A cable trough runs above a gantry robot's side beam, with the bridge's end carriage passing between the two, and this part holds the trough up from one side. With x from the trough's middle (positive inward) and z from the beam's top, the beam offers M8 threads at x -118, 34 mm apart, on a flat that ends at x -136; the trough's underside is at z 82.6 and is screwed down with M5 x 6 screws at x ±25 through its 1.9 mm floor; and the carriage sweeps everything inward of x -61 up to z 73. Each one bears about 80 N at the trough's middle, and the yearly need is 720.

The load has to come down outside the carriage's path, which calls for a Z shape. I cut a 60 mm wide strip of 4.76 mm S235 by laser and fold it twice. At 720 a year, that is cheaper than welding.

The riser's inner face is at x -75, 14 mm outside the swept space. The arm's underside is at z 77.8, 4.8 mm above the carriage. With 80 N at 75 mm, the riser sees about 26 MPa and the trough's middle sinks about 0.4 mm, so the gap stays open.

The trough's screws go into threads in the arm. They reach 4.1 mm into its 4.76 mm, so nothing sticks out below. The foot ends at x -134, still on the beam's flat.

The part in CadQuery (millimetres):

```python
"""Trough bracket. Stands on the beam outside the end carriage and reaches in over it; x is across the trough, from its middle."""

import cadquery as cq

PLATE = 19.05
HEAVY_SHEET = 4.76
CLEAR = {3: 3.4, 4: 4.5, 5: 5.5, 6: 6.6, 8: 9, 10: 11, 12: 13.5, 16: 17.5}
SHOULDER = 3  # height of the datum edges that rails, racks and blocks are pushed against
BEAM_TOP = 1890
RAIL = {
    30: dict(width=28, height=26, waist=20.5, pitch=80, screw=8, hole=9, head=14, sink=12, top=45, gap=6, block=60, length=97.4, steel=70, holes=40, deep=12),
    25: dict(width=23, height=22, waist=16.6, pitch=60, screw=6, hole=7, head=11, sink=9, top=40, gap=5.5, block=48, length=84, steel=58, holes=35, deep=9),
}
PAD = 12
DECK_Z = BEAM_TOP + PAD + RAIL[30]["top"] - SHOULDER
DECK_TOP = DECK_Z + PLATE
TRAY_WIDTH = 150
TROUGH_Z = DECK_TOP + 2 * HEAVY_SHEET  # high enough for the end carriage to pass under it
TRAY_SCREWS = (-25, 25)
TROUGH_FOOT, TROUGH_FOOT_SCREWS = -118, 34


def edge_at(x, z):
    """Selects the bend edge across the sheet at x, z."""
    return cq.selectors.NearestToPointSelector((x, 0, z))


rise, riser = TROUGH_Z - BEAM_TOP - HEAVY_SHEET, -TRAY_WIDTH / 2
radius = 5.5
back, top = riser - HEAVY_SHEET, rise + HEAVY_SHEET

bracket = (
    cq.Workplane("XZ")
    .polyline([
        (TROUGH_FOOT - 16, 0), (riser, 0), (riser, rise), (40, rise),
        (40, top), (back, top), (back, HEAVY_SHEET), (TROUGH_FOOT - 16, HEAVY_SHEET),
    ])
    .close()
    .extrude(30, both=True)
    .edges(edge_at(riser, 0) + edge_at(back, top))
    .fillet(radius + HEAVY_SHEET)
    .edges(edge_at(back, HEAVY_SHEET) + edge_at(riser, rise))
    .fillet(radius)
)
bracket = (
    bracket.copyWorkplane(cq.Workplane("XY", origin=(0, 0, HEAVY_SHEET)))
    .pushPoints([(TROUGH_FOOT, -TROUGH_FOOT_SCREWS / 2), (TROUGH_FOOT, TROUGH_FOOT_SCREWS / 2)])
    .hole(CLEAR[8], HEAVY_SHEET)
)
bracket = (
    bracket.copyWorkplane(cq.Workplane("XY", origin=(0, 0, top)))
    .pushPoints([(x, 0) for x in TRAY_SCREWS])
    .hole(5, HEAVY_SHEET)
)

result = bracket
```
